On a powered wheelchair the right arm also carries the joystick housing, ahead of the front leg. The arm's main member is a steel angle with a 1.9 mm top. This part closes its open side, next to the rider.

- Its inner face lies 9.2 mm from the arm's centre line. The housing's slot allows it to reach 11.3 mm.
- It fits under the angle's top.
- Rivets, forward of the backrest pivot and down from the top of the angle: 6 mm at 0 / 10; 5 mm at 124 / 13.9; 5 mm at 251 / 30.
- Two M5 bolts hold the housing, at 273 and 307 mm, both 11.5 mm down. The slot in the housing is 19.2 mm deep and ends 316.5 mm forward.
- A rider may lean on the housing with 200 N, 338 mm forward. This part takes half.

Five a year, indoors, with some splashing.

All five fastenings lie in one plane, so a flat laser-cut plate does the job. The space of 2.1 mm in the housing's slot calls for something thin and strong: 1.9 mm S355, powder coated.

The top edge starts 2.4 mm down, to tuck the plate under the angle. At 1.9 mm down it would leave no gap, while the powder coat on the two, about 0.08 mm each, needs 0.16 mm. A lug drops to 41 mm for the front leg's rivet. Ahead of it the plate runs on as a horn that ends 316 mm from the backrest pivot and 19 mm below the arm's top, to suit the housing's slot. Its lower front corner is rounded by 3 mm, which helps the housing slide on.

The horn is the weak place. Where it meets the lug, 72 mm behind the hand, half of 200 N gives 7.2 N m. On a section 16.6 mm deep that is 83 MPa, which S355 carries easily.

CAD program (CadQuery, mm):

```python
"""Joystick arm cheek.

x = 0 lies 96 mm behind the backrest pivot, and forward is -x; y = 0 is the top of the angle, and up is +y.
z runs from the plate's inner face toward the rider.
"""

from math import cos, radians, sin
import cadquery as cq

RIVET_HOLE = 5.2
BACK_RIVET_HOLE = 6.3
CLEAR = {3: 3.4, 4: 4.5, 5: 5.5, 6: 6.6}
RAIL_Z = 174
FRONT_Y = -435
FRONT_LEAN = 13
FRONT_PIVOT = 391
REAR_Y = 0
REAR_LEAN = 29
REAR_PIVOT = 454
CHANNEL_TOP = 585
CHANNEL_H = 21
CHANNEL_FRONT = -362
CHANNEL_REAR = -84
CHANNEL_T = 1.9
TOP_GAP = 0.5  # under the angle's top, for the powder coat on both
LUG_R, LUG_ROOT = 11, 34
HORN_FRONT, HORN_H, HORN_BOLTS, HORN_BOLT_DROP = -412, 19, (-403, -369), 11.5  # the right channel runs on into the joystick housing
BACK_Y, BACK_Z, BACK_LEAN = -96, 575, 9
FRONT = cq.Plane((0, FRONT_Y, RAIL_Z), (1, 0, 0), (0, -cos(radians(FRONT_LEAN)), sin(radians(FRONT_LEAN))))
REAR = cq.Plane((0, REAR_Y, RAIL_Z), (-1, 0, 0), (0, cos(radians(REAR_LEAN)), sin(radians(REAR_LEAN))))
BACK = cq.Plane((0, BACK_Y, BACK_Z), (1, 0, 0), (0, -cos(radians(BACK_LEAN)), sin(radians(BACK_LEAN))))
ARM_PIVOTS = [plane.toWorldCoords((0, s, 0)) for plane, s in ((FRONT, FRONT_PIVOT), (REAR, REAR_PIVOT), (BACK, 0))]


def channel_cheek():
    """The plate from the side, up to the gap under the angle's top: x along the arm, y up."""
    y, z = ARM_PIVOTS[0].y, ARM_PIVOTS[0].z - CHANNEL_TOP
    top = -(CHANNEL_T + TOP_GAP)
    plate = (
        cq.Workplane("XY")
        .polyline([(CHANNEL_REAR, top), (CHANNEL_FRONT, top), (CHANNEL_FRONT, -CHANNEL_H), (y - LUG_R, z - LUG_R), (y + LUG_R - 3, z - LUG_R),
                   (CHANNEL_FRONT + LUG_ROOT, -CHANNEL_H), (CHANNEL_REAR, -CHANNEL_H)])
        .close()
        .extrude(CHANNEL_T)
        .edges("|Z and (not >Y)")
        .fillet(8)
    )
    horn = (
        cq.Workplane("XY")
        .polyline([(HORN_FRONT, top), (HORN_FRONT, -HORN_H), (y, -HORN_H), (y, top)])
        .close()
        .extrude(CHANNEL_T)
        .edges("|Z and <X and <Y")
        .fillet(3)
    )
    return plate.union(horn)


def cheek_holes():
    pivots = [(p.y, p.z - CHANNEL_TOP, d) for p, d in zip(ARM_PIVOTS, (RIVET_HOLE, RIVET_HOLE, BACK_RIVET_HOLE))]
    return pivots + [(y, -HORN_BOLT_DROP, CLEAR[5]) for y in HORN_BOLTS]


cheek = channel_cheek()
for y, z, d in cheek_holes():
    cheek = cheek.cut(cq.Workplane("XY").center(y, z).circle(d / 2).extrude(CHANNEL_T))

result = cheek
```
